This housing carries a day and a thermal camera in a drone's gimbal and sheds their heat, 3.7 W with their video board.

Datum: middle of the pitch axis; x to the motor, y aft, z up.

- Motor face at x 22: 8 mm pilot, three M2 on a 19 mm circle, driven from the far side.
- Idler at x -22: 4 mm shoulder screw, M3 thread, in line with the pilot.
- M3 stop screw on the idler side, at y -8.2, z -5.7.
- Camera bodies 26 mm square (z 11) and 21 mm square (z -15), from y -12 to 10. Two M2 each from behind, at x ±7, z ±16.
- Board 20 x 40 mm behind. Ribbons pass at x -15.5, z -12.3 to 11.8; leads at x 15.6, z 0, with plugs 4.3 x 1.8 mm.
- Front and rear covers: M2 screws at (16, 14) and (-14, -18), in 4 mm spigots.
- The yoke's faces, 32 mm across and centred on the pitch axis, stand at x ±23.3.
- 120 a year.

Heat and alignment both ask for metal. I mill it from 6061: a shell 44 x 58 mm and 31.2 mm deep, open in front. Its sides have about 180 x 31 = 5,600 mm². The motor and the yoke's faces cover about 730 mm² of each flank, which leaves 4,100 mm² to the air. At 20 W/m²K, 3.7 W warm it by about 45 K on the ground in light wind. Still air may be worse and has to be tested.

A 1.2 mm bulkhead closes the back. The cameras screw to its front and the board to its rear, so heat has a short way out. A 27 x 3.5 mm slot passes the ribbons and a 6 mm hole the leads.

The motor's wall is 1.5 mm thick. The idler's is 4 mm, to hold the threads of shoulder and stop screw. A 1 mm deep seat locates the shoulder, cut in line with the motor's pilot in one jig. Three 4.4 mm holes in this wall let a driver through to the motor's screws.

The pocket's 13 mm corners suit a stout cutter, and 1 mm is left above and below.

The part in build123d (millimetres):

```python
"""Camera head."""

from build123d import *

BASE = (Align.CENTER, Align.CENTER, Align.MIN)
HANG = (Align.CENTER, Align.CENTER, Align.MAX)
M3 = 3
M2_CLEAR = 2.4
M2_HEAD_ROOM = 4.4
GM_CIRCLE = 19
ROTOR_PILOT = 8
PRINT_FIT = 0.2
WEB = 1.5
HEAD_LEADS = 15.6
HEAD_FACE = 22
IDLER_PIN = 4
IDLER_PIN_SUNK = 1
STOP_AT = 215
STOP_R = 10
HEAD_RIM = -20
HEAD_ROWS = [(13.5, 44, 58, 14), (21, 41.5, 53, 16), (28, 36, 43.5, 15.5), (34, 27, 30, 12), (38, 14, 15, 6.5)]
HEAD_BACK, IDLER_WALL, POCKET_H, POCKET_R = 11.2, 4, 56, 13
HEAD_PILLARS = [(16, 14), (-14, -18)]
DOME_SPIGOT = 4
HEAD_WAY = 6
RIBBON_X = -15.5
RIBBON_SLOT = (27, 3.5)
CAMERA_BACK = 10
CAMERA_SCREWS = [(x, z) for z in (16, -16) for x in (-7, 7)]


def head_pocket(shrink=0):
    """The room for the cameras, seen from the front."""
    with BuildSketch() as pocket:
        with Locations(((IDLER_WALL - WEB) / 2, 0)):
            RectangleRounded(2 * HEAD_FACE - IDLER_WALL - WEB - 2 * shrink, POCKET_H - 2 * shrink, POCKET_R - shrink)
    return pocket.sketch


# An aluminium housing: both cameras and the encoder are screwed to its bulkhead on thermal paste. Their 3.7 W warm it by about 45 K on the ground in light wind and 15 K in flight
back, motor_side, idler_side = Plane.XZ.offset(-HEAD_BACK), Plane.YZ.offset(HEAD_FACE), Plane.YZ.offset(-HEAD_FACE)
with BuildPart() as head:
    with BuildSketch(back):
        RectangleRounded(*HEAD_ROWS[0][1:])
    extrude(amount=HEAD_BACK - HEAD_RIM)
    with BuildSketch(Plane.XZ.offset(-CAMERA_BACK)):
        add(head_pocket())
    extrude(amount=CAMERA_BACK - HEAD_RIM, mode=Mode.SUBTRACT)
    for points, d in [(CAMERA_SCREWS, M2_CLEAR), (HEAD_PILLARS, DOME_SPIGOT + PRINT_FIT), ([(HEAD_LEADS, 0)], HEAD_WAY)]:
        with Locations(back), Locations(*points):
            Cylinder(d / 2, HEAD_BACK - CAMERA_BACK, align=BASE, mode=Mode.SUBTRACT)
    with BuildSketch(back):  # the cameras' ribbons pass beside the encoder
        with Locations((RIBBON_X, 0)):
            SlotOverall(*RIBBON_SLOT, rotation=90)
    extrude(amount=HEAD_BACK - CAMERA_BACK, mode=Mode.SUBTRACT)
    with Locations(motor_side):
        Cylinder(ROTOR_PILOT / 2, WEB, align=HANG, mode=Mode.SUBTRACT)
        with PolarLocations(GM_CIRCLE / 2, 3, 180):
            Cylinder(M2_CLEAR / 2, WEB, align=HANG, mode=Mode.SUBTRACT)
    with Locations(idler_side):
        Cylinder(IDLER_PIN / 2, IDLER_PIN_SUNK, align=BASE, mode=Mode.SUBTRACT)  # locates the idler pin by its shoulder, in line with the motor's pilot
        Cylinder(M3 / 2, IDLER_WALL, align=BASE, mode=Mode.SUBTRACT)
        with PolarLocations(STOP_R, 1, STOP_AT):
            Cylinder(M3 / 2, IDLER_WALL, align=BASE, mode=Mode.SUBTRACT)
        with PolarLocations(GM_CIRCLE / 2, 3, 180):  # ways for the driver, then shut by vent discs
            Cylinder(M2_HEAD_ROOM / 2, IDLER_WALL, align=BASE, mode=Mode.SUBTRACT)

result = head.part
```
